This plate is the backbone of a small four-rotor camera drone, 6,000 a year, and may weigh 28 g. From the midpoint of the four motors (y toward the tail, mm) it carries motors beneath (±46, ±38), each on four M2 screws on a 9 circle around a 4 mm shaft clip that needs relief; a controller on a 25.5 M2 square turned 45° about (0, 6.5); M2 screws at (±24.5, −77), (±10.7, 56.5), (±22.6, 0), (±18, 21), (±18, 43), (±16.7, −78.8) and (±16, −28.5); damper necks of 5.5 at (±21.3, −70) and (±11.3, −15); and a USB socket, 8.9 × 3.2, at (0, 49) with screws 14 apart. Each motor pulls up with 2.5 N, and a floating camera set passes through the nose, 23.4 wide from y −78 to −60, 25.6 over its screw heads near −72, and 13 wide back to −21.5.

Stiffness at the motors and the 28 g limit pull against each other. I choose 7075-T6, whose high yield strength lets slim struts spring back, at 2.5 mm thick. Two struts run to each motor with a window between them, so the arm is braced in the plate's plane.

Solid, the plate would weigh about 42 g. Pockets over some 2,950 mm², 2 mm deep, take out 16.6 g and leave a 0.5 mm floor. Screw seats and the rims along the outline and the strut windows stay at full thickness; the six triangular cut-outs in the middle lie in the pockets' floor, so their edges are 0.5 thick. All pockets open downward, so a router cuts pockets, holes and outline in one set-up with the top face held down. Pocket corners of 1.3 radius admit a 2.5 mm cutter.

The M2 holes are 2.2, and a 4.8 hole clears each shaft clip. The nose is open on the centre line, and its edges step back 0.7 beside the camera's screw heads, which leaves them 0.9 to float in.

CAD program (build123d, mm):

```python
"""Main plate."""

import math
from build123d import *

ROTOR_X, ROTOR_Y = 46, 38
PLATE_T = 2.5
M2_CLEAR = 2.2
NOSE_POST, TAIL_POST = (24.5, -77), (10.7, 56.5)
FRONT_DAMPER, REAR_DAMPER = (21.3, -70), (11.3, -15)
CANOPY_SCREWS = [(16.7, -78.8), (16, -28.5)]
BRACE_TOP_X = 22.6
RAIL_X, RAIL_Y, RAIL_SCREWS = 18, 32, 22
BOARD_Y, BOARD_HOLES = 6.5, 25.5  # standard 25.5 square of M2, turned 45 degrees
USB_Y, USB_SCREWS = 49, 14
CAMERA_RELIEF = [(13, -66, 1.5), (13.7, -68, 1.5), (13.7, -76.5, 1.5), (13, -78.5, 1.5)]  # the camera's screw heads float past the plate's edge
PLATE_EDGE = [(0, -20.5, 0), (8, -20.5, 1.5), (8, -25, 1.5), (13, -31, 1.5), *CAMERA_RELIEF, (13, -84.5, 1.5), (27.5, -79.5, 4), (29.7, -61, 6),
              (43.5, -45.7, 3), (50, -46.3, 2.5), (51.7, -41.5, 1.5), (54.8, -38.4, 2.5), (52.9, -33, 2.5), (48.8, -32.3, 1.5), (45.6, -29.8, 2.5), (41.3, -31.4, 2),
              (20, -20, 4), (20, -4.5, 2), (24.8, -2.2, 1), (24.8, 8, 3),
              (44, 30.2, 2), (49.3, 30, 2.5), (50.8, 33.6, 1.5), (54.2, 35.6, 2.5), (53.7, 41.8, 2.5), (50.2, 43, 1.5), (47.6, 46.4, 2.5), (42, 45, 3), (12, 60, 3), (0, 60, 0)]
FRONT_WINDOW = [(16, -62.5, 5.5), (39.5, -38, 2), (21.5, -28.3, 1.5), (19.5, -31.5, 1.5), (16, -32.5, 1.5)]
REAR_WINDOW = [(21, 12.5, 1.5), (40.3, 37.3, 2.5), (21, 47.5, 2)]
PLATE_CUTOUTS = [[(2, -3.5, 1.5), (11, 6.5, 1.5), (2, 11.5, 1.5)], [(10.5, 11, 1.5), (10.5, 30, 1.5), (1.8, 17, 1.5)], [(2, 29, 1.5), (11, 43.5, 1.5), (2, 43.5, 1.5)]]
PLATE_FLOOR, POCKET_R = 0.5, 1.3
PLATE_POCKETS = {
    "battery bay": [(0.7, -9), (14.5, -9), (19, 0), (19, 4), (15.5, 4), (15.5, 9), (20, 9), (20, 18.6), (15.8, 18.6), (15.8, 23.4), (20, 23.4), (20, 40.6), (15.8, 40.6), (15.8, 46), (1.5, 46), (1.5, 28.5),
                    (2.4, 26.5), (2.4, 22.5), (0.7, 20)],
    "nose and front strut": [(14, -55.4), (24.6, -55.4), (38.8, -40.3), (42.3, -45.2), (28.7, -60.5), (28.1, -66.2), (14, -66.2)],
    "nose tip": [(19, -74.3), (22.3, -74.3), (22.3, -80.2), (19, -81.3)],
    "front inner strut": [(29.9, -31.8), (31.5, -28.8), (40.5, -33), (38.7, -36.3)],
    "canopy seat": [(9, -21.5), (16.5, -22.5), (17.5, -26.4), (10.5, -26.4), (9, -24.5)],
    "front band": [(2.4, -10.5), (7, -10.5), (7, -18), (2.4, -18)],
    "rear outer strut": [(9.3, 47.8), (22, 47.8), (38, 39.7), (40.4, 44.4), (22, 53.2), (13.5, 55), (9.3, 53.5)],
    "rear inner strut": [(23, 13.6), (25.9, 11), (42.8, 30.5), (39, 34)]}
TAIL_POCKET, TAIL_POCKET_Y = (16.8, 6.5), 55.2
ARM_HOLE_D = 4.8
MOTOR_HOLES, FRONT_CLOCK, REAR_CLOCK = 9, 17, 5  # four M2 on the standard 9 circle, and how each pattern is turned
DAMPER_NECK_D = 5.5
USB_SLOT = (9.4, 3.6)


def both(points):
    """Each point with its mirror image across the centre line."""
    return [(side * p[0], *p[1:]) for p in points for side in (1, -1)]


def symmetric(half):
    """A whole outline from its left half, which starts and ends on the centre line."""
    return half[1:-1] + [(-p[0], *p[1:]) for p in half[-2:0:-1]]


def flipped(points):
    return [(-p[0], *p[1:]) for p in reversed(points)]


def outline(corners):
    """A face through corners (x, y) or (x, y, radius)."""
    area = sum(a[0] * b[1] - a[1] * b[0] for a, b in zip(corners, corners[1:] + corners[:1]))
    corners = corners if area > 0 else corners[::-1]
    face = Face(Wire.make_polygon([c[:2] for c in corners]))
    for x, y, radius in (c for c in corners if len(c) > 2 and c[2]):
        face = face.fillet_2d(radius, [face.vertices().sort_by_distance((x, y, 0))[0]])
    return face


ROTORS = both([(ROTOR_X, -ROTOR_Y), (ROTOR_X, ROTOR_Y)])  # front left, front right, rear left, rear right
CLOCKS = [FRONT_CLOCK, -FRONT_CLOCK, REAR_CLOCK, -REAR_CLOCK]
MOTOR_SCREWS = [(x + MOTOR_HOLES / 2 * math.cos(a), y + MOTOR_HOLES / 2 * math.sin(a)) for (x, y), clock in zip(ROTORS, CLOCKS) for a in (math.radians(clock + 90 * k) for k in range(4))]
BOARD_SCREWS = [(dx * BOARD_HOLES / math.sqrt(2), BOARD_Y + dy * BOARD_HOLES / math.sqrt(2)) for dx, dy in ((0, -1), (1, 0), (0, 1), (-1, 0))]
POSTS, DAMPERS = both([NOSE_POST, TAIL_POST]), both([FRONT_DAMPER, REAR_DAMPER])
RAIL_HOLES = both([(RAIL_X, RAIL_Y - RAIL_SCREWS / 2), (RAIL_X, RAIL_Y + RAIL_SCREWS / 2)])
USB_HOLES = both([(USB_SCREWS / 2, USB_Y)])
BRACE_TOPS = both([(BRACE_TOP_X, 0)])
PLATE_HOLES = MOTOR_SCREWS + BOARD_SCREWS + POSTS + RAIL_HOLES + USB_HOLES + BRACE_TOPS + both(CANOPY_SCREWS)


def plate_pockets():
    faces = {"tail": (Pos(0, TAIL_POCKET_Y) * RectangleRounded(*TAIL_POCKET, POCKET_R, mode=Mode.PRIVATE)).face()}
    for name, corners in PLATE_POCKETS.items():
        corners = [(x, y, POCKET_R) for x, y in corners]
        faces |= {f"left {name}": outline(corners), f"right {name}": outline(flipped(corners))}
    return faces


pockets = list(plate_pockets().values())
with BuildPart() as plate:
    with BuildSketch():
        add(outline(symmetric(PLATE_EDGE)))
        for window in [FRONT_WINDOW, REAR_WINDOW, *PLATE_CUTOUTS]:
            add([outline(window), outline(flipped(window))], mode=Mode.SUBTRACT)
        with Locations((0, USB_Y)):
            SlotOverall(*USB_SLOT, mode=Mode.SUBTRACT)
    extrude(amount=PLATE_T)
    extrude(pockets, PLATE_T - PLATE_FLOOR, dir=(0, 0, 1), mode=Mode.SUBTRACT)
    for places, d in ((PLATE_HOLES, M2_CLEAR), (ROTORS, ARM_HOLE_D), (DAMPERS, DAMPER_NECK_D)):
        with Locations(places):
            Hole(d / 2)

result = plate.part
```
